At a robot's wrist this part tilts the tool and carries the gears that turn it. From the wrist's centre, y runs along the tilt axis and x toward the tool. The tilt reducer meets it at y = −94 with a 132 mm body, twelve M6 screws on 147 and a 6 mm pin. The tool's reducer, 120 mm across, meets it at x = 106 with a 96 mm spigot, eight M6 screws on 106 and a 6 mm pin. Two 38-tooth gears of module 2 turn at y = 80 to 92, on axes at x = 0 and 76. The second shaft runs in two 17 × 47 × 14 bearings, at y = 29 and 48, and drives the tool's reducer through mitre gears. A 25 × 52 × 7 seal runs on the first gear's hub, and a hose clamp's M8 stud goes into the gear case's −z side at x = 38, y = 74. The fixed wrist between is 84 mm across and ends at y = 62; it has a 132 mm disc at y = −60 to −42, and a neck 73 mm across joins it to the forearm, toward −x at no tilt. The housing tilts 125° either way. The tilt drive peaks at 685 N m and the forearm's roll drive at 752; the tool carries 50 kg. Forty a year are built.

The housing has to pass round the fixed wrist, hold two reducers square to each other and keep grease in. A sand casting makes those rooms in one piece, and 40 a year pay for a pattern. I choose ductile iron for its toughness and for the many small threads.

A 176 mm ring takes the tilt reducer. From it a side 24 mm thick runs to a 22 mm plate, 136 wide, for the tool's reducer. Where they meet, the peak moment gives 685,000 / (24 × 136² / 6) = 9 MPa in the side's own plane. With the tool tilted square to the forearm, the roll drive's peak bends the side across its 24 mm: 752,000 / (136 × 24² / 6) = 58 MPa. The plate takes the same moment across its 22 mm, and its bevelled back is only 100 wide, so it sees at most 752,000 / (100 × 22² / 6) = 93 MPa. That is still under two fifths of ductile iron's yield, 250 MPa or more, so stiffness and casting walls decide the section.

The gear case starts at y = 66, leaving 4 mm to the wrist's end. The round box for the mitre gears is 57 mm across at most, which leaves 5.5 mm to the wrist's barrel. The neck comes closer: at 125° of tilt the box's axis stands 76 × sin 55° = 62 mm from the neck's, and the box's plain taper would pass it by only 1.6 mm. Two raw cast faces that each stand 1 mm proud would touch there. So the box is milled hollow on both sides, 39 mm from where the neck's axis lies at either end of the tilt. That leaves 39 − 73 / 2 = 2.5 mm, or 1.5 where the neck stands proud, and at least 3.6 mm of wall round the mitre gear. The cutter comes along the neck's own line, in the clamping that faces the plate, with the table turned 55° either way. Both bearings share one straight bore, cut from the gear side. A seal seat on the tilt axis closes the case where the first shaft enters. The case's outer side is open for assembly, with six M5 threads for a lid.

The model, in build123d:

```python
"""Swing housing."""

import math
from typing import NamedTuple
from build123d import *

STOCK = 2  # left on a casting where it is machined
LEAD = 0.5  # lead-in of bores and shaft ends
TIGHT = 0.02
PITCHES = {3: 0.5, 4: 0.7, 5: 0.8, 6: 1, 8: 1.25, 10: 1.5, 12: 1.75, 16: 2, 20: 2.5, 22: 1.5}
CLEARANCES = {3: 3.4, 4: 4.5, 5: 5.5, 6: 6.6, 8: 9, 10: 11, 12: 13.5, 16: 17.5, 20: 24}
COUNTERBORES = {3: 6.5, 4: 8, 5: 10, 6: 11, 8: 15, 10: 18, 12: 20, 16: 26, 20: 44}
DOWELS = {6: 14, 8: 18, 10: 22, 20: 60}  # length by diameter, as in ISO 2338
DIAMOND_LANDS = {6: 1, 8: 1.6, 10: 2.5}
ZERO_MARK = (4, 1)  # diameter and depth of the two dimples that line up when a joint stands at 0
CLAMP_STUD = (8, 12)
MODULE = 2
CROSS_TEETH = 38
TUBE_BEARING, CROSS_BEARING = (25, 62, 17), (17, 47, 14)  # 6305, 6303
TUBE_SEAT, CROSS_SEAT = (bearing[1] - TIGHT for bearing in (TUBE_BEARING, CROSS_BEARING))  # N7
CROSS_SEAL = (25, 52, 7)
J5_CASE = (132, 160, -62, -94, -102, 147)  # body, flange; inner face, flange's faces; bolt circle
J5_CAP = (114, -108, -118)
SWING_RING = (176, -70)
SWING_PLATE = (84, 106, 68)  # faces, half width
GEAR_CASE = [(-52, -34), (-36, -50), (112, -50), (128, -34), (128, 34), (112, 50), (-36, 50), (-52, 34)]
GEAR_CASE_Y, GEAR_CASE_LID, CROSS_GEAR_Y = (66, 76, 98), 12, (80, 92)
GEAR_CASE_POINTS = [(-37, -36), (38, -39), (113, -36), (113, 36), (38, 39), (-37, 36)]
CROSS_SHAFT = (12, 14, 97.5)
CROSS_BEARINGS = (29, 48)
BEVEL_BOX, MITRE_ROOM = (47, 57), (44, 47)  # its outside at the end and round the bearings; the bores for the gear in it and for its mate
NECK_RELIEF = (78, 55, 56, 24)  # diameter; the neck's angle from x at full tilt; where along its axis the cut begins, and its depth
J6_CASE = (120, 150, 106)  # diameter, face, bolt circle
X, Y, Z = Vector(1, 0, 0), Vector(0, 1, 0), Vector(0, 0, 1)
CUT = Mode.SUBTRACT


def polar(radius, degrees):
    return radius * math.cos(math.radians(degrees)), radius * math.sin(math.radians(degrees))


def ring(diameter, count, first=0.0, without=()):
    """The points of a bolt circle."""
    return [polar(diameter / 2, first + 360 * k / count) for k in range(count) if k not in without]


def box(u0, u1, v0, v1):
    return [(u0, v0), (u1, v0), (u1, v1), (u0, v1)]


def facing(point, way, x_dir=None):
    """A place whose z points the given way."""
    way = Vector(way).normalized()
    return Location(Plane(point, x_dir or (Y if abs(way.X) > 0.99 else X - way * way.X), way))


def at(axis, level, point, sign=1):
    """A place on a face square to an axis, looking along it. Points are (y, z), (x, z) or (x, y)."""
    u, v = point
    return facing({"x": (level, u, v), "y": (u, level, v), "z": (u, v, level)}[axis], {"x": X, "y": Y, "z": Z}[axis] * sign)


def span(axis, a, b):
    """The sketch plane and the depth for a feature from a to b along an axis or along a plane's normal."""
    a, b = sorted((a, b))
    if axis == "y":
        return Plane.XZ.offset(-b), b - a
    return {"x": Plane.YZ, "z": Plane.XY}.get(axis, axis).offset(a) if isinstance(axis, str) else axis.offset(a), b - a


def outline(points, radius=0.0):
    face = Face(Wire.make_polygon([(u, v, 0) for u, v in points]))
    return face.fillet_2d(radius, face.vertices()) if radius else face


def prism(axis, points, a, b, radius=0.0, mode=Mode.ADD):
    plane, depth = span(axis, a, b)
    extrude(plane * outline(points, radius), depth, dir=plane.z_dir, mode=mode)


def rod(axis, diameter, a, b, *centres, mode=Mode.ADD):
    plane, depth = span(axis, a, b)
    discs = [plane * Pos(u, v) * Face(Wire.make_circle(diameter / 2)) for u, v in centres or [(0, 0)]]
    extrude(Sketch(discs), depth, dir=plane.z_dir, mode=mode)


def turned(profile, place=Location(), mode=Mode.ADD):
    revolve(place * (Plane.XZ * outline(profile)), Axis(place), mode=mode)


class Hole(NamedTuple):
    """Drilled into a face at its place; tapped to the depth "thread" if it has a tap, and countersunk to the diameter "sink"."""

    place: Location
    d: float
    depth: float
    tap: int = 0
    thread: float = 0.0
    reamed: bool = False
    sink: float = 0.0

    def shape(self):
        mouth = [(self.tap / 2, 0), (self.tap / 2, -self.thread), (self.d / 2, -self.thread)] if self.tap else [(self.d / 2, 0)]
        mouth = [(self.sink / 2, 0), (self.d / 2, (self.d - self.sink) / 2)] if self.sink else mouth
        return spun([(0, 0), *mouth, (self.d / 2, -self.depth), (0, -self.depth - 0.3 * self.d)], self.place)


class Seat(NamedTuple):
    """A flat-bottomed bore, counterbore or spot face, with a cored hole or an earlier bore under it and a lead-in at its mouth."""

    place: Location
    d: float
    depth: float
    cored: float = 0.0
    lead: float = 0.0

    def shape(self):
        mouth = [(self.d / 2 + self.lead, 0), (self.d / 2, -self.lead)] if self.lead else [(self.d / 2, 0)]
        return spun([(0, 0), *mouth, (self.d / 2, -self.depth), (0, -self.depth)], self.place)


class Flat(NamedTuple):
    """A milled face or pocket: all that stands in the outline up to "depth" above its place goes."""

    place: Location
    points: list
    depth: float = STOCK + 1
    radius: float = 0.0

    def shape(self):
        return self.place * Solid.extrude(outline(self.points, self.radius), (0, 0, self.depth))


class Behind(NamedTuple):
    """Cut by a disc cutter beyond a wall or beside one; its place looks toward the spindle. The cutter comes down at the first point and runs along the others, or round the origin from the last."""

    place: Location
    d: float
    points: list
    circle: bool = False
    depth: float = 6

    def shape(self):
        if self.circle:
            return Seat(self.place, self.d + 2 * math.hypot(*self.points[-1]), self.depth).shape()
        strokes = [(Vector(a), Vector(b) - Vector(a)) for a, b in zip(self.points, self.points[1:])]
        bands = [Plane(a, run, Z) * outline(box(0, run.length, -self.d / 2, self.d / 2)) for a, run in strokes]
        discs = [Pos(*p) * Face(Wire.make_circle(self.d / 2)) for p in set(self.points)]
        return self.place * Solid.extrude(bands[0].fuse(*bands[1:], *discs).face(), (0, 0, -self.depth))


def spun(profile, place):
    return place * Solid.revolve(Plane.XZ * outline(profile), 360, Axis.Z)


def bored(place, d, depth, cored=None):
    return Seat(place, d, depth, d - 2 * STOCK if cored is None else cored, LEAD)


def machine(cuts):
    for kind in (Flat, Seat, Behind, Hole):
        if shapes := [cut.shape() for cut in cuts if isinstance(cut, kind)]:
            add(shapes, mode=CUT)


class Screws(NamedTuple):
    """A set of screws: thread, length, the thickness that they clamp, and the places under their heads."""

    d: int
    length: int
    grip: float
    places: list
    kind: str = "ISO4762"

    def on(self, place):
        return self._replace(places=[place * p for p in self.places])

    def clear(self, sunk=0.0, past=1.0):
        bores = [Seat(p * Pos(0, 0, sunk), COUNTERBORES[self.d], sunk) for p in self.places if sunk]
        return bores + [Hole(p, CLEARANCES[self.d], self.grip + past) for p in self.places]

    def tapped(self, wall=0.0):
        """Blind, or through a wall of that thickness."""
        pitch = PITCHES[self.d]
        thread = wall + 2 * pitch if wall else math.ceil(self.length - self.grip + 1.5 * pitch)
        return [Hole(p * Pos(0, 0, -self.grip), round(self.d - pitch + 0.01, 1), thread + 2 * pitch, self.d, thread) for p in self.places]


def screws(d, length, grip, axis, level, sign, points, kind="ISO4762"):
    return Screws(d, length, grip, [at(axis, level, p, sign) for p in points], kind)


class Dowels(NamedTuple):
    """Pins that clock a joint. Their places look out of the face that they are pressed into; they stand half their length out, or "proud"."""

    d: int
    places: list
    proud: float = 0.0

    def on(self, place):
        return self._replace(places=[place * p for p in self.places])

    def sunk(self):
        return DOWELS[self.d] - (self.proud or DOWELS[self.d] / 2)

    def tight(self):
        """A diamond pin fills its two blind holes down to the drill's points, so that it can't walk."""
        return [Hole(p, self.d, self.sunk() + (self.d not in DIAMOND_LANDS), reamed=True) for p in self.places]

    def mating(self):
        return [Hole(p * Rot(180, 0, 0), self.d, DOWELS[self.d] - self.sunk(), reamed=True) for p in self.places]


def dowels(d, level, sign, *points):
    """On a face square to z, each with its x along the radius"""
    return Dowels(d, [facing((*p, level), Z * sign, Vector(p).normalized()) for p in points])


def zero_mark(place):
    return Hole(place, *ZERO_MARK)


def grease_plugs(d, places):
    """Headless and flush, set with sealant; a nipple takes a plug's place when the grease is changed."""
    return Screws(d, d, 0, places, "ISO4026")


def clamp_holes(places, wall=0.0):
    return Screws(*CLAMP_STUD, 0, places).tapped(wall)


ALONG_X, ALONG_Y = facing((0, 0, 0), X), facing((0, 0, 0), Y)  # they lay a piece's z along x or y
J5_CASE_SCREWS = screws(6, 25, J5_CASE[3] - J5_CAP[1] - 3, "z", J5_CAP[1] + 3, -1, ring(J5_CASE[5], 12, 15), "ISO7380")
J6_CASE_SCREWS = screws(6, 45, J6_CASE[1] - 9 - SWING_PLATE[1], "z", J6_CASE[1] - 9, 1, ring(J6_CASE[2], 10, without=(0, 5)))
J5_CASE_DOWEL = dowels(6, J5_CASE[3], -1, (J5_CASE[5] / 2, 0))
J6_CASE_DOWEL = dowels(6, SWING_PLATE[1], 1, (-J6_CASE[2] / 2, 0))
GEAR_LID_SCREWS = screws(5, 16, GEAR_CASE_LID - 6, "y", GEAR_CASE_Y[2] + GEAR_CASE_LID - 6, 1, GEAR_CASE_POINTS)
CROSS_OFFSET = MODULE * CROSS_TEETH
SWING_PLUGS = grease_plugs(6, [at("z", GEAR_CASE[5][1], (CROSS_OFFSET - 10, sum(CROSS_GEAR_Y) / 2)), *[at("z", side * BEVEL_BOX[0] / 2, (CROSS_OFFSET, -8), side) for side in (1, -1)]])
WRIST_CLAMP_AT = at("z", GEAR_CASE[1][1], (CROSS_OFFSET / 2, GEAR_CASE_Y[1] - 2), -1)


def swing_housing_casting():
    ring_d, ring_face = SWING_RING
    back, face, half = SWING_PLATE
    case_0, floor, case_1 = GEAR_CASE_Y
    lower = (CROSS_OFFSET, 0)
    with BuildPart() as housing:
        prism("y", [(back, -50), (back + 13, -half), (face + STOCK, -half), (face + STOCK, half), (back + 13, half), (back, 50)], ring_face - 1, case_0 + 1)
        rod("y", ring_d, J5_CASE[3] - STOCK, ring_face)
        prism("y", [(20, -ring_d / 2 + 2.5), (face + STOCK, -half), (face + STOCK, half), (20, ring_d / 2 - 2.5)], J5_CASE[3] - STOCK, ring_face)
        turned([(0, -22), (BEVEL_BOX[0] / 2, -22), (BEVEL_BOX[0] / 2, 2), (BEVEL_BOX[1] / 2, 22), (BEVEL_BOX[1] / 2, case_0 + 1), (0, case_0 + 1)], at("y", 0, lower))
        rod("x", MITRE_ROOM[1] + 9, back - 4, back + 1)
        prism("y", GEAR_CASE, case_0, case_1 + STOCK, 6)
        rod("y", J5_CASE[0] - 2 * STOCK, -110, ring_face + 1, mode=CUT)
        for centre in ((0, 0), lower):
            rod("y", 84, floor, 110, centre, mode=CUT)
        rod("y", CROSS_BEARING[1] + 1 - 2 * STOCK, case_0 - 1, 110, mode=CUT)
        rod("y", MITRE_ROOM[0] - 2 * STOCK, 16, 110, lower, mode=CUT)
        rod("y", 33.5, -17, 110, lower, mode=CUT)
        rod("x", 34, CROSS_OFFSET, 110, mode=CUT)
    return housing.part


SWING_HOUSING_CUTS = [
    Flat(at("y", J5_CASE[3], (0, 0), -1), box(-130, 140, -130, 130)),
    bored(at("y", J5_CASE[3], (0, 0), -1), J5_CASE[0], SWING_RING[1] - J5_CASE[3] + 1),
    *J5_CASE_SCREWS.on(ALONG_Y).tapped(),
    Flat(at("y", GEAR_CASE_Y[2], (0, 0)), box(-100, 170, -100, 100)),
    Seat(at("y", GEAR_CASE_Y[1] + 1, (0, 0)), CROSS_SEAL[1], CROSS_SEAL[2] + 1, CROSS_BEARING[1] + 1 - 2 * STOCK),
    Seat(at("y", GEAR_CASE_Y[1] - CROSS_SEAL[2], (0, 0)), CROSS_BEARING[1] + 1, 3.5, CROSS_BEARING[1] + 1 - 2 * STOCK),
    Seat(at("y", GEAR_CASE_Y[1] + 1, (CROSS_OFFSET, 0)), CROSS_SEAT, GEAR_CASE_Y[1] + 1 - CROSS_BEARINGS[0], MITRE_ROOM[0] - 2 * STOCK),
    Seat(at("y", CROSS_BEARINGS[0], (CROSS_OFFSET, 0)), MITRE_ROOM[0], CROSS_BEARINGS[0] - CROSS_SHAFT[1], 33.5),
    Seat(at("y", CROSS_SHAFT[1], (CROSS_OFFSET, 0)), MITRE_ROOM[0] - 6, 4, 33.5),
    *GEAR_LID_SCREWS.tapped(),
    Flat(at("x", SWING_PLATE[1], (0, 0)), box(-120, GEAR_CASE_Y[0], -95, 95), radius=10),
    bored(at("x", SWING_PLATE[1], (0, 0)), 96, 2.5, 34),
    Seat(at("x", SWING_PLATE[1] - 2.5, (0, 0)), MITRE_ROOM[1], SWING_PLATE[1] - SWING_PLATE[0] - 5.5, 34),
    *J6_CASE_SCREWS.on(ALONG_X).tapped(),
    *[Seat(Rot(0, way * NECK_RELIEF[1], 0) * at("x", NECK_RELIEF[2], (0, 0)), NECK_RELIEF[0], NECK_RELIEF[3]) for way in (-1, 1)],  # the bevel box clears the wrist's neck at both ends of the tilt
]
SWING_HOUSING_HOLES = [
    *SWING_PLUGS.tapped(10),
    *clamp_holes([WRIST_CLAMP_AT]),
    *J5_CASE_DOWEL.on(ALONG_Y).tight(),
    *J6_CASE_DOWEL.on(ALONG_X).tight(),
    zero_mark(at("z", SWING_RING[0] / 2, (0, SWING_RING[1] - 8))),
    zero_mark(at("z", SWING_PLATE[2], (SWING_PLATE[1] - 4.5, 0))),
]
casting = swing_housing_casting()
cuts = SWING_HOUSING_CUTS + SWING_HOUSING_HOLES

with BuildPart() as piece:
    add(casting)
    machine(cuts)

result = piece.part
```
